When a press brake's punch clamp is loosened to its lever's first stop, two of these catches stop the punch from falling; each must hold 150 N alone. The jaw then stands 1.3 mm further forward at their height than when shut, and a punch is put in from below in that position. Opened fully, the jaw moves 4.2 mm there and draws the catches out of the groove, so the punch must be held by then. The depths given here are for the shut jaw. Depths are in front of the tang's rear face, heights above the punch shoulder. The tang is 13 mm thick, with a front groove 3 mm deep from height 4 to 12. The catches share a 150 mm long jaw, one each side of its middle, in a channel 6.3 mm high centred at height 8.7, with its floor 21.5 deep. At rest the back of each stands 18.2 deep against two sleeves, held by M3 screws at 25 and 65 mm from the jaw's middle that reach 4 mm in. Springs at 35 and 55 mm push with about 2 N each. A tang rising from below must push the catch back by itself. 3,000 a year, greased.

The catch has to lock downwards and yield upwards, so its top is flat and its underside slopes. The bar is 8.5 mm deep, which puts its nose 3.3 mm past the tang's face with the jaw empty, and it can retreat by the same 3.3 mm. In the loosened jaw 2 mm of the nose is left under the punch. At 6 mm high it has 0.3 mm of play in the channel, and its top lies 0.3 mm under the groove's upper flank.

The lead-in leans 23° from upright over 5.5 mm of height, under a 0.5 mm land that keeps the carrying edge from being sharp. That sets its foot back 2.3 mm: still 1 mm past the tang's face in the shut jaw, but 0.3 mm clear of it in the loosened one, so a rising tang meets only the slope. Each bar is 71 mm long, which leaves 1 mm between the two.

The screws are not symmetrical about each bar, so I tap four holes, at 11 and 29 mm either side of its middle. One part then serves both sides.

Hardening a slim bar could bend it. I saw it from drawn 42CrMo4 flat already tempered to about 30 HRC, tap it in a jig and mill the lead-in.

CAD program (CadQuery, mm):

```python
"""Safety bar. Origin: middle of its back, at depth 18.2 and height 8.7; y runs towards the tang, against the brief's depths."""

from math import copysign, radians, tan
import cadquery as cq

PUNCH_GROOVE_TOP = 12  # the Euro punch's safety groove, 8 x 3, lies 4 to 12 above its shoulder
M3 = 3
BAR_X, BAR_L = 36, 71  # two greased bars, sprung separately; a segment that would unlatch its neighbour goes in from the end
BAR_W, BAR_H, BAR_LAND, BAR_LEAD = 8.5, 6, 0.5, 23
BAR_DROP = 0.3
BAR_Z = PUNCH_GROOVE_TOP - BAR_DROP - BAR_H / 2
BAR_SCREWS = [(x, BAR_Z) for x in (-65, -25, 25, 65)]
BAR_HOLES = [(x - copysign(BAR_X, x), 0) for x, _ in BAR_SCREWS]  # a pair for each side, so that both bars are alike

# flat top to carry the punch, lead-in below
z, lead = BAR_H / 2, (BAR_H - BAR_LAND) * tan(radians(BAR_LEAD))
bar = (
    cq.Workplane("YZ")
    .polyline([(0, -z), (BAR_W - lead, -z), (BAR_W, z - BAR_LAND), (BAR_W, z), (0, z)])
    .close()
    .extrude(BAR_L / 2, both=True)
    .copyWorkplane(cq.Workplane("XZ"))
    .pushPoints(BAR_HOLES)
    .circle(M3 / 2)
    .cutBlind(-BAR_W)
)

result = bar
```
